- Closes the front half of a belt housing under a mower deck, below a 94 mm pulley that turns at 3,200 rpm.
- Datum: the crankshaft's axis and the deck's underside.
- Side plates: 202 mm apart inside, 6 mm thick, 38 mm deep, each with 6.6 mm holes 25 and 85 mm ahead of the axis and 19 mm below the deck.
- A cross plate closes the housing 115 mm ahead of the axis; a second guard covers everything behind the axis.
- A 5 mm plate, welded under the deck, fills the width between the side plates from the cross plate to behind the axis.
- The pulley's rim ends 30 mm below the deck. Its 42 mm hub continues downward, to the cutter's 88 mm flange, whose top is 49.5 mm below the deck.
- Under the housing, bolt ends circle 44.5 mm below the deck.
- It must come off with the cutter in place.
- Clippings, stones; 500 a year.

The cutter stays on, so the guard can't surround the crankshaft. It ends at the shaft's axis with half of a 46 mm hole, which clears the 42 mm hub by 2 mm.

It can't drop straight out, because its floor lands on the 88 mm flange after 11.5 mm. So it has to tilt, and that sets the shape of its walls. Square walls 31 mm high would jam: they measure 118 mm from corner to corner, and the cross plate is 114.5 mm from the guard's rear edge. The walls are therefore 28 mm high, and above the bends their front edges lean back 6 mm. Their diagonal is 112 mm. With the cutter bar turned crosswise and the guard's rear edge lifted 4 mm, its front swings down 18°, 1.3 mm clear of the flange, and it slides out forward under the cross plate.

The form is a channel in 2 mm S235, laser-cut with two bends. Its floor is flush with the side plates' lower edges, 6 mm below the pulley's rim and 6.5 mm above the circling bolts. The walls stand 28 mm high and carry four 8.7 mm holes for clinch nuts, so the bolts go in from outside the side plates.

The channel is 200.8 mm wide, which leaves 0.6 mm a side. With 0.1 mm a side it would often jam between the side plates, because two bends and a welded housing don't hold that. Powder on wall and plate takes about 0.2 mm of the 0.6 mm, so the walls need no masking; the bolts draw them out to the plates. At 114 mm long it keeps 0.5 mm from the cross plate and from the axis line. The blank is short enough to be tumbled, which takes off the burrs.

The model, in FreeCAD:

```python
"""Pulley guard. The origin is on the deck's top face, 3 mm above its underside and 85 mm behind the crankshaft's axis; y runs forward and z up."""

import FreeCAD as App
import Part
from FreeCAD import Vector

DECK_T = 3
CRANK_Y = 85
BEAM_H = 38
BEAM_SPAN = 202
BEAM_Y = 200
CLINCH_M6 = 8.7
GUARD_T, GUARD_WALL, GUARD_HOLE, GUARD_PLAY, GUARD_SLIT, GUARD_BOLT_DROP = 2, 28, 46, 0.6, 0.5, 22
GUARD_LEAN = 6  # of the walls' front edges, which swing down past the cross plate
GUARD_BOLT_Y = (-180, 0), (110, 170)  # of the belt guard and the pulley guard
GUARD_BOLTS = [[(y, -GUARD_BOLT_DROP) for y in ys] for ys in GUARD_BOLT_Y]

GUARD_X = BEAM_SPAN / 2 - GUARD_PLAY
ends = (CRANK_Y, BEAM_Y)
bolts = GUARD_BOLTS[1]

low = -DECK_T - BEAM_H
back, front, top = ends[0] + GUARD_SLIT, ends[1] - GUARD_SLIT, low + GUARD_WALL


def block(x, z, r):
    """A block from -x to x and from z up to the walls' top, with its lower long edges rounded."""
    box = Part.makeBox(2 * x, front - back, top - z, Vector(-x, back, z))
    edges = [e for e in box.Edges
             if abs(e.CenterOfMass.z - z) < 1e-6 and abs(abs(e.CenterOfMass.x) - x) < 1e-6]
    return box.makeFillet(r, edges)


# bent at an inside radius of GUARD_T
channel = block(GUARD_X, low, 2 * GUARD_T).cut(block(GUARD_X - GUARD_T, low + GUARD_T, GUARD_T))

x = -BEAM_SPAN / 2
lean = Part.Face(Part.makePolygon([
    Vector(x, front, low + 3 * GUARD_T),  # starts above the bends
    Vector(x, front, top),
    Vector(x, front - GUARD_LEAN, top),
    Vector(x, front, low + 3 * GUARD_T),
])).extrude(Vector(BEAM_SPAN, 0, 0))
channel = channel.cut(lean)

channel = channel.cut(Part.makeCylinder(GUARD_HOLE / 2, GUARD_T, Vector(0, CRANK_Y, low)))
for y, z in bolts:
    channel = channel.cut(Part.makeCylinder(CLINCH_M6 / 2, BEAM_SPAN, Vector(x, y, z), Vector(1, 0, 0)))

result = channel.removeSplitter()
Part.show(result)
```
